Two of these hold a touch screen up against the underside of a robot's plastic cap, each through a foam pad 100 mm long, 20 mm wide and 3.5 mm thick when squeezed. The screen's case is 106 mm long in the strap's direction and rises at 9°; from the centre of the lower of two level screw bosses, the middle of the case's back is 72 mm along and 12 mm up, and the other boss is 145 mm along and 17 mm up. Each boss takes a 3.5 mm thread-forming screw from below, a guest's hard press near the screen's edge puts up to 70 N on one strap, and 4,000 are needed yearly.

The bosses are level but the screen slopes, so a flat strip won't seat on both. I bend a laser-cut strip of 2 mm mild steel at two places. The long middle runs parallel to the case at 9 degrees, and the two ears lie flat under the bosses, so the screws pull straight.

The bends lie 1 mm beyond the ends of the case, which keeps their curves off the pad. The strip is 20 mm wide, the same as the pad.

The pad spreads the 70 N over 100 of the 145 mm between screws, which makes the bending moment about 1,660 N mm. The section modulus is 20 x 2² / 6 = 13.3 mm³, so the stress is 125 MPa, about half of the steel's yield. At 1.5 mm it would reach 222 MPa, too near it.

Each ear has a 3.9 mm hole and runs 7 mm past its centre. The strap weighs little and needs no tool of its own.

CAD program (build123d, mm):

```python
"""Screen strap, drawn midway between the places of the two, which are at x 45 and x -45.

The origin is on the robot's upright axis at floor level; z is up, and y runs along the strap toward its higher end.
The centre of the lower boss, from which the brief measures, is at y 22.2, z 918.7.
"""

from math import cos, radians, sin, tan
from build123d import *

WALL = 3
TOP_SLOPE = 9  # the cap and its screen rise toward +y
CAP_TOP_Z = 936
BEZEL_H = 10
SCREEN_Y = 92
SCREEN_BODY = (180, 106, 26)
GASKET_GAP = 1
SCREEN_SEAT = WALL + GASKET_GAP
SCREEN_DEPTH = SCREEN_SEAT + SCREEN_BODY[2]
SHEET = 2
CLEAR = {3: 3.4, 3.5: 3.9, 4: 4.5, 5: 5.5, 6: 6.6}  # clearance holes
SCREEN_STRAP_W = 20
FOAM_GAP = 3.5
FAR = 600  # enough to cut right through


def slope(angle):
    return tan(radians(angle))


def sloping(z):
    """The plane that crosses the robot's upright axis at z and rises toward +y."""
    return Plane((0, 0, z), (1, 0, 0), (0, -sin(radians(TOP_SLOPE)), cos(radians(TOP_SLOPE))))


def outline(plane, points, radius=0):
    with BuildSketch(plane) as sketch:
        with BuildLine():
            turn = sum(a[0] * b[1] - a[1] * b[0] for a, b in zip(points, [*points[1:], points[0]]))
            Polyline(points if turn > 0 else points[::-1], close=True)
        make_face()
        if radius:
            fillet(sketch.vertices(), radius)
    return sketch.sketch


def discs(plane, points, d):
    with BuildSketch(plane) as sketch:
        with Locations(*points):
            Circle(d / 2)
    return sketch.sketch


def drill(plane, points, d, depth=None):
    """Holes in the piece being built: through all, or to a depth below the plane."""
    extrude(discs(plane, points, d), -(depth or FAR), both=depth is None, mode=Mode.SUBTRACT)


def level(z):
    return Plane.XY.offset(z)


SCREEN_PLANE = Plane(sloping(CAP_TOP_Z).from_local_coords((0, SCREEN_Y, BEZEL_H)), (1, 0, 0), sloping(0).z_dir)
STRAP_BENDS = [tuple(SCREEN_PLANE.from_local_coords((0, s * (SCREEN_BODY[1] / 2 + 1), -SCREEN_DEPTH - FOAM_GAP)))[1:] for s in (-1, 1)]
STRAP_EARS = [(y + s * 19, z) for s, (y, z) in zip((-1, 1), STRAP_BENDS)]


def bent(plane, points, t):
    """The section of a strip along a middle line, bent with an inside radius of one thickness."""
    line = [Vector(p) for p in points]
    ways = [(b - a).normalized() for a, b in zip(line, line[1:])]
    normals = [Vector(-w.Y, w.X) for w in (ways[0], *ways, ways[-1])]
    mitres = [(a + b) * (t / 2 / (1 + a.dot(b))) for a, b in zip(normals, normals[1:])]
    with BuildSketch(plane) as sketch:
        add(outline(Plane.XY, [tuple(p + m)[:2] for p, m in zip(line, mitres)] + [tuple(p - m)[:2] for p, m in zip(line, mitres)][::-1]))
        for p, m, a, b in zip(line[1:], mitres[1:], ways, ways[1:]):
            inward = m if a.cross(b).Z > 0 else -m
            fillet(sketch.vertices().sort_by_distance(p + inward)[0], t)
            fillet(sketch.vertices().sort_by_distance(p - inward)[0], 2 * t)
    return sketch.sketch


t = SHEET
ends = [(y + s * 7, z) for s, (y, z) in zip((-1, 1), STRAP_EARS)]
line = [(y + t / 2 * slope(TOP_SLOPE / 2), z - t / 2) for y, z in (ends[0], *STRAP_BENDS, ends[1])]
with BuildPart() as strap:
    extrude(bent(Plane.YZ, line, t), SCREEN_STRAP_W / 2, both=True)
    drill(level(CAP_TOP_Z), [(0, y) for y, _ in STRAP_EARS], CLEAR[3.5])

result = strap.part
```
